Design the hand knob that locks a stool's backrest. It sits under the rear of the seat, its axis upright, and is turned by feel from below.

The knob drives an M8 × 35 hexagon screw to ISO 4017, with a head 13 mm across flats and 5.3 mm high, which must turn with it for good. The screw points up. Its tip is the datum when locked: it then presses on the backrest's foot. The tapped block that it runs through has its underside 11.8 mm below the tip. Keep the knob at least 5 mm clear of that block when locked.

People tighten it to about 3 Nm with one hand. The thrust goes into the block's thread, not into the knob. There is free room for 50 mm around the axis. Expect disinfectant wipes and knocks from knees. We need 20,000 a year.

At 3 Nm a round knob can slip in a damp hand, so this one has three lobes that reach 35 mm from the axis. Each lobe's 12 mm rounding is centred 35 - 12 = 23 mm from the axis, and ends 60 degrees to either side of its tip, where the flat sides begin. Fingers that push square on a lobe therefore act at most 23 × sin 60° = 20 mm from the axis. Without any help from friction they then need about 3,000 / 20 = 150 N in all, or some 50 N on each lobe.

It is injection moulded in PA6-GF30 over the screw's head. The hexagon keys the two together, so there is no insert or glue to work loose. A hub of about 20 mm surrounds the head, with 3.5 mm of plastic below it, and a 14 mm neck runs on up the shank. That leaves 19.8 mm of thread free, and 8 mm between neck and block when locked.

The body is 20 mm high and cored out from the side facing the seat, to a wall of 3.5 mm. This avoids thick plastic that would sink, and leaves a smooth underside to wipe. The sides have 2 degrees of draft. The lower edge, where the palm lies, is rounded by 7.5 mm.

The model, in CadQuery:

```python
"""Knob. Three lobes, cored out toward the seat, moulded over the bolt's head.

z = 0 is the knob's underside and +z points up; the screw's tip, the brief's datum, is at z = 43.8.
"""

import math

import cadquery as cq

KNOB_R = 35
KNOB_H = 20
KNOB_LOBE_R = 12
KNOB_WALL = 3.5
KNOB_HUB_D = 20.5
KNOB_EDGE_R, KNOB_RIM_R, KNOB_NECK_D, KNOB_NECK_H = 7.5, 2.5, 14, 24
STUD_M = 8
STUD_L = 35
STUD_HEX = 13
STUD_HEAD = 5.3

STUD_Z = KNOB_WALL + STUD_HEAD


def make_stud():
    """ISO4017 M8: the head's underside is z = 0."""
    shank = cq.Workplane("XY").circle(STUD_M / 2).extrude(-STUD_L)
    return (
        cq.Workplane("XY")
        .polygon(6, STUD_HEX / math.cos(math.pi / 6))
        .extrude(STUD_HEAD)
        .union(shank)
    )


def knob_insert():
    return make_stud().rotate((0, 0, 0), (1, 0, 0), 180).translate((0, 0, STUD_Z))


def knob_body(inset):
    return (
        cq.Workplane(cq.Plane((0, 0, KNOB_H), (1, 0, 0), (0, 0, -1)))
        .polygon(3, 2 * (KNOB_R - KNOB_LOBE_R))
        .offset2D(KNOB_LOBE_R - inset)
        .extrude(KNOB_H - inset, taper=2)
        .faces("<Z")
        .edges()
        .fillet(KNOB_EDGE_R - inset)
    )


def knob_hub():
    return (
        cq.Workplane("XZ")
        .polyline(
            [
                (0, 1),
                (KNOB_HUB_D / 2 + 0.3, 1),
                (KNOB_HUB_D / 2, STUD_Z + 2),
                (KNOB_NECK_D / 2 + 0.3, STUD_Z + 5),
                (KNOB_NECK_D / 2, KNOB_NECK_H),
                (0, KNOB_NECK_H),
            ]
        )
        .close()
        .revolve(360, (0, 0, 0), (0, 1, 0))
        # the two circles of the shoulder, centred on the axis
        .edges(cq.selectors.BoxSelector((-1, -1, STUD_Z + 1), (1, 1, STUD_Z + 6)))
        .fillet(2)
        .faces(">Z")
        .edges()
        .fillet(1)
    )


knob = (
    knob_body(0)
    .faces(">Z")
    .edges()
    .fillet(KNOB_RIM_R)
    .cut(knob_body(KNOB_WALL))
    .union(knob_hub())
    # the hub's foot on the floor
    .edges(cq.selectors.BoxSelector((-1, -1, KNOB_WALL - 0.5), (1, 1, KNOB_WALL + 0.5)))
    .fillet(1)
    .cut(knob_insert())
)

result = knob
```
